A mini quadcopter's battery slides in from the tail and is changed without tools. This is the lower part of its case. Datum: inner end and underside of the case, mm.
- Bay: 23.8 wide and 49.6 long; its ceiling is at 10.0 and its floor 0.1 below the case. Its side walls end at 47.7; behind them the case may be wider.
- The bay's floor is 1.2 thick. Its window, 13 wide, runs from the inner end to 10.8, where the edge can hold a catch. Nothing may stand below the craft's belly, 1.3 under the case.
- The lid joins at height 8.7. It carries a cell, 20 x 35 x 6, with its underside at 2.7, from 12.9 to 47.9; the cell may swell. Ahead of the cell, from 11.0 to 12.0, a rib of the lid 10.4 wide reaches down to 2.8.
- Charger board: 20.2 x 9.2, underside at 6.9, from 1.4 to 10.6. The lid's two 1.2 pegs pass through it at (±8.2, 4.5) and end at 4.9.
- A Micro-B socket under the board faces the inner end. A charge light at (8.7, 8.4) must be seen from below.
- 200,000 a year.

The latch can be part of the floor, which saves a spring. A tongue 10 mm wide and 1.6 mm thick is cut free by 1 mm slits. Its catch, 1 mm high, stands 13 mm from the root at 10.5 mm, just inside the window's edge. To pass the bay's floor it lifts 0.9 mm, a strain of 1.5 x 1.6 x 0.9 / 13² = 1.3%, which ABS takes repeatedly. The thumb pad stands 1.3 mm proud, level with the belly, and a ramp ahead of it lifts the tongue as the case slides in. A hard press ends at the lid's rib, before the tongue reaches the cell.

The tray is moulded with 1.2 mm walls and floor, which leaves 1.5 mm under most of the cell for swelling. The slits stay open, so some dust can enter.

Two bosses tied to the side walls carry the charger board and take the lid's pegs. The inner end is notched for the charging plug, and a 2.4 mm hole shows the light. Ribs at the tail give fingers a hold.

CAD program (CadQuery, mm):

```python
"""Battery tray, in the craft's axes: the case's inner end is at y = -12 and its underside at z = 5.6."""

from math import radians, tan
import cadquery as cq

CASE_WALL = 1.2
RIB_DRAFT = 0.6
PLAY = 0.1
SLIP = 2 * PLAY  # on the diameter of what is only put in or glued
BELLY_Z = 4.3
FLOOR_Z = BELLY_Z + CASE_WALL
PEG_D = 1.2
PACK_W, PACK_FRONT, PACK_REAR, PACK_H, PACK_R = 23.4, -12, 37.6, 9.9, 1.6
PACK_Z = FLOOR_Z + PLAY
PACK_TOP = PACK_Z + PACK_H
PACK_RIM_Z = PACK_TOP - CASE_WALL
LATCH_W, LATCH_T, LATCH_SLIT, LATCH_ROOT, LATCH_CATCH, LATCH_PAD, LATCH_TIP = 10, 1.6, 1, 11.5, -1.5, -6.5, -9.8
LATCH_BARB = 1
LATCH_PAD_H = 1.3
USB_NOTCH_W, USB_NOTCH_H = 11.4, 4.9  # USB Micro-B
CHARGER_PEGS = ((-8.2, -7.5), (8.2, -7.5))
CHARGER_BOSS_D = 3.4
CHARGER_TOP = PACK_RIM_Z - 1
CHARGE_LAMP_AT, CHARGE_WINDOW_D = (8.7, -3.6), 2.4
BOARD_T = 0.8


def level(z):
    return cq.Workplane("XY", origin=(0, 0, z))


def rib(x0, x1, y0, y1, z0, z1, angle=RIB_DRAFT):
    """A rib or steel blade that has these sides at its tip z1 and thickens toward z0."""
    grow = 2 * abs(z1 - z0) * tan(radians(angle))
    return (
        level(z0)
        .center((x0 + x1) / 2, (y0 + y1) / 2)
        .rect(abs(x1 - x0) + grow, abs(y1 - y0) + grow)
        .extrude(z1 - z0, taper=angle)
    )


def pack_plan(inset=0.0):
    """The pack's rounded outline at the rim."""
    return (
        level(PACK_RIM_Z)
        .center(0, (PACK_FRONT + PACK_REAR) / 2)
        .rect(PACK_W - 2 * PACK_R, PACK_REAR - PACK_FRONT - 2 * PACK_R)
        .offset2D(PACK_R - inset)
    )


def usb_notch():
    return rib(-USB_NOTCH_W / 2, USB_NOTCH_W / 2, PACK_FRONT - 1, PACK_FRONT + CASE_WALL + 0.5, PACK_RIM_Z + 1, PACK_RIM_Z - USB_NOTCH_H)


floor, board_z = PACK_Z + CASE_WALL, CHARGER_TOP - BOARD_T

room = pack_plan(CASE_WALL).extrude(floor - PACK_RIM_Z, taper=RIB_DRAFT)
for x, y in CHARGER_PEGS:
    tied = (
        level(PACK_Z)
        .center(x * (1 + 2 / abs(x)), y)
        .slot2D(4 + CHARGER_BOSS_D + 0.2, CHARGER_BOSS_D + 0.2)
        .extrude(board_z - PACK_Z, taper=RIB_DRAFT)
    )
    room = room.cut(tied)

grip = rib(PACK_W / 2 - 1.6, PACK_W / 2 + 1, PACK_REAR - CASE_WALL - 0.2, PACK_REAR - 0.2, PACK_RIM_Z, PACK_Z + 2)
tray = (
    pack_plan()
    .extrude(PACK_Z - PACK_RIM_Z, taper=RIB_DRAFT)
    .faces("<Z")
    .edges()
    .chamfer(0.4)
    .union(grip)  # finger grips
    .union(grip.mirror("YZ"))
    .cut(room)
    .cut(usb_notch())
    .cut(level(board_z).pushPoints(CHARGER_PEGS).circle((PEG_D + SLIP) / 2).extrude(-2.5))
    .cut(level(PACK_Z).pushPoints([CHARGE_LAMP_AT]).circle(CHARGE_WINDOW_D / 2).extrude(CASE_WALL))
)

# latch: a tongue of the floor; under it a ramp, the thumb pad and the catch
slit_length = LATCH_ROOT - LATCH_TIP + LATCH_SLIT - PLAY
tray = tray.cut(
    level(PACK_Z)
    .center(0, LATCH_ROOT - slit_length / 2)
    .rect(LATCH_W + 2 * LATCH_SLIT, slit_length)
    .extrude(CASE_WALL)
)
top, blend = PACK_Z + LATCH_T, 2
latch = (
    cq.Workplane("YZ")
    .polyline([
        (LATCH_TIP, PACK_Z), (LATCH_PAD, PACK_Z - LATCH_PAD_H), (LATCH_CATCH, PACK_Z - LATCH_BARB), (LATCH_CATCH, PACK_Z), (LATCH_ROOT + blend, PACK_Z),
        (LATCH_ROOT + blend, floor), (LATCH_ROOT, top), (LATCH_CATCH, top), (LATCH_PAD, floor - 0.3), (LATCH_TIP, floor - 0.3),
    ])
    .close()
    .extrude(LATCH_W / 2, both=True)
)

result = tray.union(latch)
```
